A street sweeper's suction duct runs level between its two frame rails. This part holds the duct at two places 400 mm apart and ties the rails together there.

Measured from the duct's centre:
- The duct is a tube of 150 mm outside diameter, about 12 kg in all. It's of stainless steel, laid in from above after the rails are joined, and welded to this part before the frame is painted.
- The rails' inner faces stand 160 mm to each side. The rails reach from 55 mm below to 25 mm above the centre, and their corners are rounded to 7.5 mm.
- Hoses and cables pass on both sides, 118 mm out and 35 mm down. Their rubber bushes need 50 mm holes.
- Road spray and grit reach it from below.
- 300 are needed a year.

The duct has to drop in from above, so the part is a cradle and not a ring. It's an 8 mm plate of S235, laser-cut, then welded between the rails, and painted with them once the duct is welded in. The top edge lies on the duct's centreline, and the 152 mm cut leaves a half-round seat that locates the duct sideways and carries it. A weld along the seat holds the duct down, with 309L wire because stainless meets mild steel.

The seat is 2 mm wider than the duct. In a 150 mm cut, a tube only 0.5 mm over size would stand on the two upper edges, √(75.25² - 75²) = 6 mm too high. The cut's centre lies 1 mm above the duct's, so a 150 mm tube rests on the bottom of the seat at its right height. That leaves a gap of 1 mm at each side, which the weld fills.

Under the duct the plate is 40 mm deep. That strip joins both halves and ties the rails. The lower corners are cut away at a slant, because towards the rails only the weld edge is needed: 60 mm of plate, of which 47.5 mm lies flat on the rail, above its rounded corner.

The two 50 mm bush holes keep 22 mm of plate to the duct's seat, 17 mm to the rail and 10 mm to the top edge. All the openings come from the same laser cut, so hoses and duct line up from one saddle to the next without drilling.

The model, in CadQuery:

```python
"""Saddle."""

import cadquery as cq

LUG_T = 8
RAIL_X = 190
RAIL_W = 60
RAIL_IN = RAIL_X - RAIL_W / 2
SADDLE_WAY = 118
WAY_Z = 410
WAY_D = 44
DUCT_D = 150
DUCT_Z = 425
WAY_HOLE = WAY_D + 6
SEAT_D = DUCT_D + 2  # takes a tube that is over size

plate = (
    cq.Workplane("XY")
    .polyline([(-RAIL_IN, 0), (-RAIL_IN, -60), (-90, -115), (90, -115), (RAIL_IN, -60), (RAIL_IN, 0)])
    .close()
    .extrude(LUG_T / 2, both=True)
    .edges("|Z")
    .edges("<Y")
    .fillet(20)
)

result = (
    plate.faces(">Z")
    .workplane(origin=(0, 0, 0))
    .pushPoints([(0, (SEAT_D - DUCT_D) / 2)])  # the duct rests on the bottom of its seat
    .hole(SEAT_D)
    .faces(">Z")
    .workplane(origin=(0, 0, 0))
    .pushPoints([(-SADDLE_WAY, WAY_Z - DUCT_Z - 20), (SADDLE_WAY, WAY_Z - DUCT_Z - 20)])
    .hole(WAY_HOLE)
)
```
